This is the body-side half of a toy dog's upper leg, 80,000 a year. Measure from the leg's seam and the hip axis. The body's pad faces the leg at 12.4 mm; it is 2 mm thick with a 12.1 mm bore. Behind it come a 2 mm toothed disc, with an 8.2 mm hole and four keyways 2.8 mm wide out to 11.4 mm, a wave spring 2.9 mm high when fitted, and a 1.5 mm washer under a 3.5 by 13 mm screw. At the knee, 40 mm down, the lower leg has an 8 mm pivot and a pocket 22.6 mm across and 6.2 mm deep, with room for a stub 52° wide, and an O-ring of 14 by 1.5 mm is to be squeezed to 1.2 mm. The outer half has 2.2 mm holes 13 mm down, 7 mm to each side. Loads are 1 N m at the hip and 20 N sideways 94 mm below it.

Four jobs meet on the hip axis, so I stack them on one moulded ABS boss. A 19 mm hub bears on the pad. An 11.9 mm journal runs in the bore. Four lobes, 2.6 mm wide, drive the disc. A slim spigot ends at 19.3 mm, where the washer lands on it, so the spring is always 2.9 mm high however hard the screw is driven.

The sideways push decides the hub and thread. 20 N × 94 mm over the hub's 9 mm radius pulls the screw with about 200 N, and 11.5 mm of thread takes it. The hub is cored round the screw's boss, since solid plastic that thick would sink.

At the knee, a 22 mm eye reaches 6 mm from the seam. Its face has a groove 1 mm deep. With the 0.2 mm gap to the pocket, that squeezes the O-ring to 1.2 mm. The groove's inner wall is 14.3 mm across, so the ring is stretched and stays in during assembly. Two 2 mm pins locate the other half.

The model, in build123d:

```python
"""Inner thigh. Carries the journal of shoulder or hip."""

import functools
import math
from build123d import *

THIGH_ROWS = ((13.5, 6, 4.5, 2.8), (11, 13, 10, 3.2), (0.5, 14.5, 11, 3.5), (-12, 13, 10.5, 3.5), (-22, 12, 9.5, 3.5), (-24.5, 9, 6.5, 3.5))
LIMB_WALL = 1.6
THIN_WALL = 1.4
DRAFT, RIB_DRAFT = 1, 0.75
PLAY = 0.1
LEAD_IN = 0.3
PIN_D, PIN_H, PIN_POST_D, PIN_BOSS_D = 2, 2, 2.8, 4.2  # locating pins of the limb halves
FAR = 45  # beyond any half shell
LEG_SCREW = (3.5, 6.6, 2.9, 2.8, 7)
LEG_SCREW_L = 13
THIGH_L = 40
PAD_FROM_SEAM = 12.4
PAD_WALL = 2
HUB_D, HUB_FOOT, JOURNAL_D, SPIGOT_D = 19, 6, 11.9, 8
SPLINE_D, SPLINE_W = 11.2, 2.6  # four lobes that key the detent disc
DISC_T = 2
WAVE_H = 2.9
LEG_WASHER = (15, 4.3, 1.5)
THIGH_PINS = ((-7, -13), (7, -13))
WEDGE_ANGLE, WEDGE_L, WEDGE_R, BLEND_R = 26, 21, 2.4, 1.2
EYE_D, EYE_T, EYE_FLOOR = 22, 6, 2.3
KNEE_GAP, KNEE_PIVOT_D = 0.2, 8
CORD, SQUEEZED_CORD, KNEE_O_RING, KNEE_STRETCH = 1.5, 1.2, 14, 0.3  # the stretch keeps each ring in its groove


def both_ways(rows):
    return tuple((-long, y, long, y, wide, full, full, 0) for y, long, wide, full in rows)


def skin_point(rows, along, angle):
    """A point of the smooth surface that the rows steer as a B-spline; each rib is a superellipse."""
    k = min(int(along), len(rows) - 4)
    u = along - k
    weights = ((1 - u) ** 3, 3 * u**3 - 6 * u**2 + 4, -3 * u**3 + 3 * u**2 + 3 * u + 1, u**3)
    ax, ay, bx, by, half, full_a, full_b, shift = (sum(w * v for w, v in zip(weights, column)) / 6 for column in zip(*rows[k : k + 4]))
    c, s = math.cos(angle), math.sin(angle)
    full = (full_a * (1 + c) + full_b * (1 - c)) / 2
    reach = (abs(c) ** full + abs(s) ** full) ** (-1 / full)
    a = (1 + c * reach + shift * (1 - (c * reach) ** 2)) / 2
    return Vector(bx + (ax - bx) * a, by + (ay - by) * a, half * s * reach)


@functools.cache
def skin(rows, inset=0, open_end=False, draft=DRAFT, around=40):
    """The solid lofted through the rows, less a wall of inset. Its ends are domed; its sides lean in from the parting by the draft."""
    pole = lambda r: ((r[0] + r[2]) / 2, (r[1] + r[3]) / 2) * 2 + (0, *r[5:])
    beyond = lambda end, before: tuple(2 * a - b for a, b in zip(end, before))
    rows = (pole(rows[0]), *rows) + (() if open_end else (pole(rows[-1]),))
    spans, tip, step = len(rows) - 1, 0.12, 0.02
    rows = (beyond(rows[0], rows[1]), *rows, beyond(rows[-1], rows[-2]))
    first, last, count = tip, spans - (step if open_end else tip), 3 * spans
    middle = (skin_point(rows, spans / 2, 0) + skin_point(rows, spans / 2, math.pi)) / 2
    normal = lambda t, a: (skin_point(rows, t + step, a) - skin_point(rows, t - step, a)).cross(skin_point(rows, t, a + step) - skin_point(rows, t, a - step)).normalized()
    outward = math.copysign(1, normal(spans / 2, 1).dot(skin_point(rows, spans / 2, 1) - middle))
    ribs = []
    for i in range(count + 1):
        along, points = first + (last - first) * i / count, []
        for j in range(around):
            angle = 2 * math.pi * (j / around + 0.6)
            p, n = skin_point(rows, along, angle), normal(along, angle) * outward
            lean = math.tan(math.radians(draft)) * (math.hypot(p.Z, 1) - 1)
            points.append(p - n * inset - Vector(n.X, n.Y, 0) * lean)
        if i in (0, count):
            centre, rib = sum(points, Vector()) / around, points[round(0.4 * around)] - points[round(0.9 * around)]
            square = Vector(-rib.Y, rib.X, 0).normalized()
            points = [p - square * (p - centre).dot(square) for p in points]
        ribs.append([*points, points[0]])
    side = Face.make_surface_from_array_of_points(ribs, tol=0.02, min_deg=3, max_deg=3)
    ends = [Face(Wire([e])) for e in side.edges() if (e @ 0 - e @ 1).length < 1e-4]
    return Solid(Shell([side, *ends]))


def lean(height):
    return abs(height) * math.tan(math.radians(RIB_DRAFT))


def post(d, z0, z1, grow=1):
    """A round post, d across at z0, that widens toward z1 by its draft; grow=-1 narrows it."""
    return Solid.make_cone(d / 2, d / 2 + grow * lean(z1 - z0), abs(z1 - z0), Plane((0, 0, z0), x_dir=(1, 0, 0), z_dir=(0, 0, z1 - z0)))


def turned(*corners):
    """The solid turned about z from corners (r, z) or (r, z, radius of that corner)."""
    with BuildPart() as solid:
        with BuildSketch(Plane.XZ) as profile:
            Polygon(*[c[:2] for c in corners], align=None)
            for r, z, radius in (c for c in corners if len(c) == 3):
                fillet(profile.vertices().sort_by_distance((r, z))[0], radius)
        revolve(axis=Axis.Z)
    return solid.part


def pilot(screw, z0, z1):
    """The hole for a screw that enters at z0, with its lead-in; it ends at z1, or where its core pin would get too slender."""
    r, way = screw[3] / 2, math.copysign(1, z1 - z0)
    z1 = z0 + way * min(abs(z1 - z0), 10 * screw[3])
    return turned((0, z0), (r + LEAD_IN, z0), (r, z0 + way * LEAD_IN), (r - 0.8 * lean(z1 - z0), z1), (0, z1))


def locating_pin():
    r = PIN_D / 2
    return turned((0, 1), (r, 1), (r, LEAD_IN - PIN_H), (r - LEAD_IN, -PIN_H), (0, -PIN_H))


def pin_post(female):
    return post(PIN_BOSS_D if female else PIN_POST_D, 0, FAR)


def half_shell(outer, room, bosses=(), stubs=(), hollows=()):
    """The +z half of a limb: its skin, blended into its stubs, less the room and hollows, in which the bosses stand."""
    with BuildPart() as half:
        add([outer, *stubs])
        split(bisect_by=Plane.XY)
        for stub in stubs:
            rim = half.faces().filter_by(GeomType.BSPLINE).sort_by(SortBy.AREA)[-1].edges()
            fillet([edge for edge in rim if stub.distance_to(edge @ 0.5) < PLAY], BLEND_R)
        with BuildPart(mode=Mode.SUBTRACT):
            add([room, *hollows])
            if bosses:
                add(list(bosses), mode=Mode.SUBTRACT)
    return half.part


def wedge(half_angle, length, top, start=KNEE_PIVOT_D):
    """A blunt wedge along +y, whose flanks meet on the z axis."""
    near, far = ((reach * math.sin(math.radians(half_angle)), reach * math.cos(math.radians(half_angle))) for reach in (start, length))
    with BuildPart() as block:
        with BuildSketch(Plane.XY.offset(-1)):
            Polygon(near, far, (-far[0], far[1]), (-near[0], near[1]), align=None)
        extrude(amount=top + 1, taper=RIB_DRAFT)
    return block.part


def knuckle(inset=0, floor=0):
    """The thigh's stub and eye; with an inset, the room in them."""
    r, top = EYE_D / 2 - inset, EYE_T - floor
    with BuildPart() as stub:
        with Locations((0, inset / math.sin(math.radians(WEDGE_ANGLE)) - THIGH_L)):
            add(wedge(WEDGE_ANGLE, WEDGE_L - 1.5 * inset, top - 2 * PLAY, KNEE_PIVOT_D - 2.5 * inset))
        if not inset:
            fillet(stub.edges().group_by(Axis.Z)[-1].sort_by(Axis.Y)[1:3], WEDGE_R)
        add(Pos(0, -THIGH_L) * turned((0, -1), (r, -1), (r - 2 * lean(top), top, 0.6), (0, top)))
    return stub.part


def thigh_half(female):
    rows = both_ways(THIGH_ROWS)
    bosses = [*[Pos(spot) * pin_post(female) for spot in THIGH_PINS], Pos(0, -THIGH_L) * post(KNEE_PIVOT_D + 2 * LIMB_WALL, 0, FAR)]
    with BuildPart() as half:
        add(half_shell(skin(rows), skin(rows, LIMB_WALL), bosses, [knuckle()], [knuckle(LIMB_WALL, EYE_FLOOR)]))
        r = KNEE_PIVOT_D / 2 + PLAY
        add(Pos(0, -THIGH_L) * turned((0, 0), (r + lean(EYE_T), 0), (r, EYE_T - LEAD_IN), (r + LEAD_IN, EYE_T), (0, EYE_T)), mode=Mode.SUBTRACT)
        with BuildSketch(Plane((0, -THIGH_L, EYE_T))):  # a friction ring in each face keeps the eye centred
            Circle((KNEE_O_RING + KNEE_STRETCH) / 2 + CORD + 0.3)
            Circle((KNEE_O_RING + KNEE_STRETCH) / 2, mode=Mode.SUBTRACT)
        extrude(amount=KNEE_GAP - SQUEEZED_CORD, mode=Mode.SUBTRACT)
    return half.part


def spline(play=0):
    with BuildSketch() as lobes:
        for turn in (0, 90):
            Rectangle(SPLINE_D + 2, SPLINE_W + 2 * play, rotation=turn)
        Circle(SPLINE_D / 2 + play, mode=Mode.INTERSECT)
        Circle(SPIGOT_D / 2 + play)
    return lobes.sketch


journal, spigot, hub = JOURNAL_D / 2, SPIGOT_D / 2, HUB_D / 2
shoulder, end = PAD_FROM_SEAM + PAD_WALL - PLAY, PAD_FROM_SEAM + PAD_WALL + DISC_T + WAVE_H
with BuildPart() as thigh:
    add(thigh_half(female=False))
    with BuildPart():
        add(turned((0, HUB_FOOT), (hub + PLAY, HUB_FOOT), (hub, PAD_FROM_SEAM, 0.4), (journal, PAD_FROM_SEAM), (journal, shoulder - LEAD_IN), (journal - LEAD_IN, shoulder), (spigot - PLAY / 2, shoulder), (spigot - 1.5 * PLAY, end - LEAD_IN), (spigot - 1.5 * PLAY - LEAD_IN, end), (0, end)))
        extrude(Pos(0, 0, shoulder) * spline(), amount=DISC_T - PLAY / 2, dir=(0, 0, 1), taper=RIB_DRAFT)
    # Coring of the hub round the screw's boss
    boss, ceiling, floor = LEG_SCREW[4] / 2, PAD_FROM_SEAM - LIMB_WALL, end + LEG_WASHER[2] - LEG_SCREW_L - 1
    add(turned((0, 0), (hub - LIMB_WALL + 0.2, 0), (hub - LIMB_WALL, ceiling), (boss + PLAY, ceiling), (boss, floor - THIN_WALL), (0, floor - THIN_WALL)), mode=Mode.SUBTRACT)
    with Locations(*THIGH_PINS):
        add(locating_pin())
    add(pilot(LEG_SCREW, end, floor), mode=Mode.SUBTRACT)

result = thigh.part
```
